- Sliding guide at the side of a telescopic boom's mouth, one on each side.
- The moving tube is 70 mm square with 12 mm outer corner radii, painted steel. It slides 500 mm at 12 mm/s, many times a day.
- The fixed mouth plate faces it 10 mm away. Its edge slopes 30° from square, and 58 mm of plate, measured along the boom, is free for the guide.
- The mouth plate has two M8 threads on that slope, 13 mm above and below the middle. Screw tips may stand 8 mm into the gap.
- Tube tolerance and wear are taken up with packing of 0.2 to 3 mm behind the guide. Running clearance is 0.2 mm.
- Load: a pane held to one side twists the tube with 1.06 kN m, shared by four guides round the mouth.
- Grit, damp, little grease. 400 a year.

The guide rubs on paint, so it must be softer than the coat and run almost dry. Acetal does that, and cut from 8 mm sheet it needs no mould. The laser cuts the outline, the peg holes are drilled, and tumbling breaks the edges.

The shape is a parallelogram, 50 mm along the boom and 46 mm high, leaning 30° with the mouth. The 46 mm is the flat of the tube between its corner radii.

At 8 mm thick it leaves 1.8 mm for packing on a nominal tube. The tips of two screws peg it through 8.2 mm holes and end 1.8 mm below its sliding face on a nominal tube, which is the wear it can lose before steel meets paint. That margin is as thick as the packing: on a tight tube with 0.2 mm of packing only 0.2 mm is left. There a 1.6 mm washer must go under each screw's head, which draws the tips back to 1.8 mm below the face.

Under twist each guide bears on one half: 1,060 N m / (4 × 15.3 mm) is 17 kN on 50 × 23 mm, about 15 MPa on average and twice that at the edge, which acetal stands.

The part in OpenSCAD (millimetres):

```openscad
// Side pad.

$fn = 96;

MOUTH_SLANT = 30;
PAD = [50, 46, 8];
PAD_SCREWS = [-13, 13];
PAD_HOLE = 8.2;

function slanted(points, slant) = [for (p = points) [p.x + p.y * tan(slant), p.y]];

// Round holes through the sketch that is being drawn.
module holes(d, places) {
    for (p = places)
        translate(p) circle(d = d);
}

// A plate, shim or pad of the boom's mouth, about the middle of its two screws.
module mouth_layer(length, width, thickness, hole, slant = 0) {
    x = length / 2;
    y = width / 2;
    linear_extrude(height = thickness)
        difference() {
            polygon(slanted([[-x, -y], [x, -y], [x, y], [-x, y]], slant));
            holes(hole, slanted([for (y = PAD_SCREWS) [0, y]], slant));
        }
}

mouth_layer(PAD[0], PAD[1], PAD[2], PAD_HOLE, MOUTH_SLANT);
```
